This pulley turns the upright ball screw that lifts a robot's arm. Heights are measured downwards from the lower face of the screw's bearing.

- Screw journal: Ø10, with a 3 x 3 x 12 key between 4 and 16 mm. The journal's larger step ends 1 mm above the datum.
- The pulley must press on the bearing's inner ring, which is 17.1 mm across, and on nothing else there.
- A fixed plate reaches from above to 3 mm down, with a Ø24 hole round the screw.
- Belt: HTD 5M, 9 mm wide, from 10 to 19 mm down. It comes from a 16-tooth pinion, and the ratio is 2:1.
- A loose guide disc and a nut close the stack from below, with the disc's top at 20 mm. The belt must not climb off upwards.
- Peak torque 2.1 N m, 1,450 rpm.
- 200 a year.

A ratio of 2:1 to 16 teeth asks for 32 teeth, 49.8 mm across the tips. I turn the pulley from 6061 bar and mill the grooves, which suits 200 a year without a special tool.

The toothed face is 11 mm long, so the 9 mm belt has 1 mm to spare at each edge. Above it I leave a flange 1.5 mm thick and Ø53.5, which stands 1.9 mm over the tips and keeps the belt from climbing. The lower side stays open, because the loose disc closes it and the belt goes on from there.

A Ø17 hub rises through the plate's Ø24 hole and meets the inner ring. With the hub the pulley is 20 mm long, so the nut clamps disc, pulley and bearing in one stack. The key carries 2.1/0.005 = 420 N on 9 x 1.2 mm of flank, or 39 N/mm², which aluminium bears.

The model, in CadQuery:

```python
"""Screw pulley, upright as it runs. z = 0 is its lower end, 20 mm below the bearing's lower face, and z runs up."""

import math
import cadquery as cq

LIFT_FACE = 11
TEETH_COUNT = 32
TEETH_PITCH = 5  # HTD 5M
TIP_D = round(TEETH_COUNT * TEETH_PITCH / math.pi - 1.14, 2)
# A groove's depth, the radius of its floor, and the radius with which it opens to the tips.
DEPTH, FLOOR_R, TIP_R = 2.16, 1.6, 0.5
SCREW_FLANGE_D = 53.5
FLANGE_TOP = LIFT_FACE + 1.5
HUB_D = 17
SHAFT_D = 10
SCREW_PULLEY_H = 20
SCREW_KEY = (3, 3, 12)  # DIN 6885
EDGE = 0.4


def turned_body():
    """The turned piece, with its edges broken."""
    rim, flange, hub, bore = TIP_D / 2, SCREW_FLANGE_D / 2, HUB_D / 2, SHAFT_D / 2
    return (
        cq.Workplane("XZ")
        .polyline([
            (bore + EDGE, 0),
            (rim - EDGE, 0),
            (rim, EDGE),
            (rim, LIFT_FACE),
            (flange - EDGE, LIFT_FACE),
            (flange, LIFT_FACE + EDGE),
            (flange, FLANGE_TOP - EDGE),
            (flange - EDGE, FLANGE_TOP),
            (hub, FLANGE_TOP),
            (hub, SCREW_PULLEY_H - EDGE),
            (hub - EDGE, SCREW_PULLEY_H),
            (bore + EDGE, SCREW_PULLEY_H),
            (bore, SCREW_PULLEY_H - EDGE),
            (bore, EDGE),
        ])
        .close()
        .revolve(360, (0, 0), (0, 1))
    )


def tooth_groove():
    """The groove on +x: a round floor between two round tips."""
    # The tip's centre stands just proud, so that the groove runs out of the rim.
    floor_x, tip_d = TIP_D / 2 - DEPTH + FLOOR_R, TIP_D / 2 - TIP_R + 0.01
    x = (tip_d ** 2 + floor_x ** 2 - (FLOOR_R + TIP_R) ** 2) / (2 * floor_x)
    floor, tip = cq.Vector(floor_x, 0), cq.Vector(x, math.sqrt(tip_d ** 2 - x ** 2))

    flank = floor + (tip - floor).normalized() * FLOOR_R
    crest = tip + tip.normalized() * TIP_R
    middle = tip + (flank + crest - tip * 2).normalized() * TIP_R
    return (
        cq.Workplane("XY")
        .moveTo(TIP_D / 2 + 1, 0)
        .lineTo(crest.x, crest.y)
        .threePointArc((middle.x, middle.y), (flank.x, flank.y))
        .threePointArc((floor_x - FLOOR_R, 0), (flank.x, -flank.y))
        .threePointArc((middle.x, -middle.y), (crest.x, -crest.y))
        .close()
        .extrude(LIFT_FACE)
    )


groove = tooth_groove().val()
grooves = (
    cq.Workplane("XY")
    .polarArray(0, 0, 360, TEETH_COUNT)
    .eachpoint(lambda loc: groove.moved(loc))
)

# How far from the axis the hub's keyway reaches (DIN 6885).
hub_keyway = SHAFT_D / 2 + 1.4
keyway = cq.Workplane("XY").box(hub_keyway, SCREW_KEY[0], SCREW_PULLEY_H, centered=(False, True, False))

result = turned_body().cut(grooves).cut(keyway)
```
